We need the cap for the power switch of a toy robot, 50,000 a year. It passes through an oval opening in the robot's crown, 7.4 mm along the robot and 9.6 mm across.

Heights count from the top of the switch's plunger at rest. The crown's surface is 0.9 mm above it on the axis and rises 8° toward the rear. The lower rim of the opening's collar is 1.65 mm below it, and the switch body 5.5 mm below. The plunger is 2.6 mm along the robot by 2.0 mm across, and travels 1.5 mm down; the switch has its own return spring.

A child's thumb presses with up to 40 N. The cap must stay above the crown when fully pressed, and must not come out when pulled. The shell is lowered over it in assembly.

Fully pressed, the cap must still show, so it stands 2.1 mm proud at rest and 0.6 mm at the end of its travel. Its top follows the 8° slope of the crown.

It is an injection moulding in ABS. The oval of 7 × 9.2 mm leaves 0.2 mm all round in the opening. A flange 0.9 mm thick at its foot is wider than the opening and keeps the cap in. It rests 0.25 mm below the collar, so the switch reaches its own upper stop first.

The plunger presses into a socket 0.06 mm undersize and 2.8 mm deep. Under 40 N the socket's roof sees 40 / (2.54 × 1.94) = 8 MPa, with 3 mm of plastic above it. Two pockets beside the socket core out the thick middle and leave about 1.4 mm under the top. A chamfer at the socket's mouth finds the plunger.

The model, in build123d:

```python
"""Button. The power button; z = 0 is the underside of its flange, 2.8 below the top of the switch's plunger, and x points to the robot's rear.
CROWN_Z, BUTTON_FLANGE_Z and PLUNGER_TOP are heights above the ground that the robot stands on."""

import math
from build123d import *

DRAFT = 0.5
LEAD_IN = 0.3
SIDES = (1, -1)
CROWN_Z = 60.9
CROWN_SLOPE = 8
BUTTON_L = 7
BUTTON_W = 9.2
BUTTON_PROUD = 2.1
BUTTON_FLANGE_Z = 57.2
BUTTON_FLANGE_T = 0.9
PRESS = 0.06
PLUNGER = (2.6, 2)
PLUNGER_TOP = 60


def sin(angle):
    return math.sin(math.radians(angle))


def cos(angle):
    return math.cos(math.radians(angle))


def tan(angle):
    return math.tan(math.radians(angle))


def level(z):
    return Plane.XY.offset(z)


def slab(x0, x1, y0, y1, root, tip, draft=DRAFT):
    """A rib or pocket along z, at size at its root and drafted toward its tip."""
    lean = abs(tip - root) * tan(draft)
    (x0, x1), (y0, y1) = sorted((x0, x1)), sorted((y0, y1))
    ends = [Wire.make_polygon([(x0 + k, y0 + k, z), (x1 - k, y0 + k, z), (x1 - k, y1 - k, z), (x0 + k, y1 - k, z)]) for k, z in ((0, root), (lean, tip))]
    return Solid.make_loft(ends, ruled=True)


top = CROWN_Z + BUTTON_PROUD - BUTTON_FLANGE_Z
with BuildPart() as button:
    for less, z in ((0, 0), (0.12, top + 1)):
        with BuildSketch(level(z)):
            Ellipse(BUTTON_W / 2 - less, BUTTON_L / 2 - less, rotation=90)
    loft()
    split(bisect_by=Plane((0, 0, top), z_dir=(-sin(CROWN_SLOPE), 0, cos(CROWN_SLOPE))), keep=Keep.BOTTOM)
    fillet(button.faces().sort_by(Axis.Z)[-1].edges(), 0.5)
    with BuildSketch():
        Ellipse(BUTTON_L / 2 + 0.9, BUTTON_W / 2 + 0.9)
    extrude(amount=BUTTON_FLANGE_T)
    # Cored on both sides of the socket for the switch's plunger
    add([slab(-1.5, 1.5, s * 1.9, s * 3.2, 0, top - 1.4) for s in SIDES], mode=Mode.SUBTRACT)
    with BuildSketch():
        Rectangle(PLUNGER[0] - PRESS, PLUNGER[1] - PRESS)
    extrude(amount=PLUNGER_TOP - BUTTON_FLANGE_Z, mode=Mode.SUBTRACT)
    chamfer(button.edges().group_by(Axis.Z)[0].filter_by(lambda e: e.geom_type == GeomType.LINE and abs(e.center().Y) < 1.2), LEAD_IN)

result = button.part
```
